The face to which a robot joint's moving link is bolted. Depths run back from that face; angles share one zero.
- Link: flat; sixteen M5 screws on 103, from 11.25° at 22.5°, run through to a steel seat. They carry 762 N m by friction.
- Behind: a ring, 113 outside and 92.5 bore, with its face at 7.5; then the seat, 92 bore from 10, with four more M5 threads on 103, from 0°, for this part's low-head screws (8.5 × 3.5).
- From the ring's face stand eight heads, 4.5 × 3, on 103 from 22.5°, and a 3 mm pin, 3 high, at 45°.
- Cable tube: 27 outside, flange 40 × 3, flush; six countersunk M2.5 × 7 screws on 33, from 12°.
- Ball bearing, sealed on both sides, 62 outside, 11.5 to 17.5; its fast shaft starts at 12.
- Grease behind must not escape; a fitter must lift the part off from the front.

500 a year.

The link's screws only squeeze this plate, so 6061-T6 does. It is turned from bar with spigot and bearing seat in one chucking, then milled, drilled and clear anodised.

The plate is 113 across and 7.5 thick. A 91.96 spigot enters the seat's bore and carries a groove 2.8 wide, 88.7 across its floor. A 2 mm O-ring there is squeezed from 2 to 1.65 and keeps the grease in, inside the bolt circle.

The four low heads sit flush in pockets 3.5 deep. A closed pocket 9 wide would leave 0.5 mm of wall at the rim, so the pockets open outward, with rounded flares. On the back, holes 5 across and 3.5 deep clear the eight heads.

The bearing sits in a 62.02 bore with a relief in front, so that only its outer ring touches. O-ring and bearing make the plate stick, so a groove 1.5 wide and 1.25 deep behind the rim takes a blade.

The model, in CadQuery:

```python
"""Output plate."""

import math
import cadquery as cq

M2_5_D, M2_5_PITCH, M2_5_CORE = 2.5, 0.45, 2.05
M5_CLEAR = 5.5
RUN_OUT = 3  # pitches of core hole under a blind thread
PILOT_PLAY = 0.04  # H7/g6, off the spigot
H7 = 0.02  # sliding seats of bought parts
LEAD_IN, EDGE = 0.5, 0.3
FLOAT = 0.5  # from the bearing's front face back to the start of the fast shaft
OUTPUT_D = 113
OUTPUT_CIRCLE = 103
OUTPUT_HOLES = (OUTPUT_CIRCLE, 16, 360 / 32)  # patterns are circle, count, start
PLATE_SCREWS = (OUTPUT_CIRCLE, 4, 0)
PLATE_T, PLATE_EDGE, HOLE_EDGE = 7.5, 0.4, 0.15
POCKET_W, POCKET_DEPTH, POCKET_FLARE = 9, 3.5, 3.5
TUBE_FLANGE_D = 40
TUBE_FLANGE_T = 3
TUBE_SCREWS = (33, 6, 12)
TUBE_D = 27
TUBE_THREAD_DEPTH = 4.8
SPIGOT_D, SPIGOT_END_Z, PLATE_HUB_D = 92, 16, 70
GROOVE_W = 2.8
PLATE_GROOVE_D = 88.7
PLATE_GROOVE_Z = 11.7
PRY_D, PRY_W = 110.5, 1.5  # a groove behind the rim, where a blade lifts the plate off
NOSE_OUTSIDE, NOSE_WIDTH, NOSE_Z = 62, 6, 11.5
NOSE_END_Z = NOSE_Z + NOSE_WIDTH
CLAMP_SCREWS = (OUTPUT_CIRCLE, 8, 22.5)
HEAD_ROOM_D, HEAD_ROOM_DEPTH = 5, 3.5
DOWEL_SLIP = 3.1
DOWEL_ROOM = 4
OUTPUT_DOWEL = (OUTPUT_CIRCLE, 1, 45)
CAM_Z = NOSE_Z + FLOAT
PLATE_SECTION = [
    (TUBE_FLANGE_D, 0, EDGE), (OUTPUT_D, 0), (OUTPUT_D, PLATE_T - PRY_W, EDGE), (PRY_D, PLATE_T - PRY_W), (PRY_D, PLATE_T),
    (SPIGOT_D - PILOT_PLAY, PLATE_T), (SPIGOT_D - PILOT_PLAY, SPIGOT_END_Z, LEAD_IN), (PLATE_HUB_D, SPIGOT_END_Z),
    (PLATE_HUB_D, NOSE_END_Z, EDGE), (NOSE_OUTSIDE + H7, NOSE_END_Z, LEAD_IN), (NOSE_OUTSIDE + H7, NOSE_Z), (NOSE_OUTSIDE - 3, NOSE_Z),
    (NOSE_OUTSIDE - 3, CAM_Z - 1), (TUBE_D + 0.5, CAM_Z - 1, EDGE), (TUBE_D + 0.5, TUBE_FLANGE_T, LEAD_IN),
    (TUBE_FLANGE_D, TUBE_FLANGE_T)]


def corners(section):
    """A half section as (radius, z from its front face), with its chamfers drawn."""
    plain = [cq.Vector(point[0] / 2, point[1]) for point in section]
    points = []
    for k, here in enumerate(plain):
        if len(section[k]) == 2:
            points.append(here)
        else:
            points += [here + (other - here).normalized() * section[k][2] for other in (plain[k - 1], plain[(k + 1) % len(plain)])]
    return [(point.x, point.y) for point in points]


def around(workplane, pattern):
    circle, count, start = pattern
    return workplane.polarArray(circle / 2, start, 360, count)


def ring(bore, outside, z, length):
    return cq.Workplane("XY", origin=(0, 0, z)).circle(outside / 2).circle(bore / 2).extrude(length)


def drill(pattern, d, z, depth):
    """Cutters for a pattern of holes; a negative depth runs towards the output face."""
    return around(cq.Workplane("XY", origin=(0, 0, z)), pattern).circle(d / 2).extrude(depth)


def plate_face():
    """The output face, with four screw pockets that flare out to the rim."""
    pockets = (
        cq.Workplane("XY")
        .polarArray(OUTPUT_CIRCLE / 2 + POCKET_W, 0, 360, 4)
        .slot2D(3 * POCKET_W, POCKET_W)
        .extrude(POCKET_DEPTH)
    )
    return (
        ring(SPIGOT_D, OUTPUT_D, 0, POCKET_DEPTH)
        .cut(pockets)
        .edges("|Z")
        .filter(lambda e: math.hypot(e.Center().x, e.Center().y) > OUTPUT_D / 2 - 0.1)
        .fillet(POCKET_FLARE)
    )


plate = (
    cq.Workplane("XZ")
    .polyline(corners(PLATE_SECTION))
    .close()
    .revolve(360, (0, 0, 0), (0, 1, 0))
    .cut(ring(SPIGOT_D, OUTPUT_D, 0, POCKET_DEPTH))
    .union(plate_face())
)
plate = plate.newObject(plate.faces("<Z").val().outerWire().Edges()).chamfer(PLATE_EDGE)
plate = plate.cut(ring(PLATE_GROOVE_D, SPIGOT_D, PLATE_GROOVE_Z, GROOVE_W))

# the output holes, countersunk from the output face
plate = around(plate.copyWorkplane(cq.Workplane("YX")), OUTPUT_HOLES).cskHole(M5_CLEAR, M5_CLEAR + 2 * HOLE_EDGE, 90)

plate = (
    plate.cut(drill(PLATE_SCREWS, M5_CLEAR, 0, PLATE_T))
    .cut(drill(TUBE_SCREWS, M2_5_CORE, TUBE_FLANGE_T, TUBE_THREAD_DEPTH + RUN_OUT * M2_5_PITCH))
    .cut(drill(TUBE_SCREWS, M2_5_D, TUBE_FLANGE_T, TUBE_THREAD_DEPTH))
    .cut(drill(CLAMP_SCREWS, HEAD_ROOM_D, PLATE_T, -HEAD_ROOM_DEPTH))
    .cut(drill(OUTPUT_DOWEL, DOWEL_SLIP, PLATE_T, -DOWEL_ROOM))
)

result = plate
```
